Where a steel post meets a flat plastic face above open food, a ring must close the joint against 80 °C jets and leave no ledge for residue. The post's end is a spigot 10.8 mm across that bears on this face, and its 14 mm body starts 2.4 mm from it, so this gap is fixed by steel. Each gripper has six such joints, 900 a year, and the rings are pushed on by hand.

The gap is held by a hard stop, so thickness alone sets the squeeze. A plain ring cut from 3 mm silicone sheet closes to 2.4, which is 20 percent. Silicone stands the hot water and suits the food zone; I take 60 Shore A.

The bore is 10.8, the size of the spigot, so the ring stays put while the post is fitted. The outside is 13.8, just under the post's 14. Squeezed at constant volume, the ring grows to about 14.4 across. It then stands some 0.2 mm proud of the steel and fills the joint to its edge, where a ring under 13.4 across would leave a groove.

The part in build123d (millimetres):

```python
"""Post seal."""

from build123d import *

SEAL_T = 3
SEAL_D = 13.8
POST_SPIGOT_D = 10.8  # inside a seal

with BuildPart() as seal:
    with BuildSketch():
        Circle(SEAL_D / 2)
        Circle(POST_SPIGOT_D / 2, mode=Mode.SUBTRACT)
    extrude(amount=SEAL_T)

result = seal.part
```
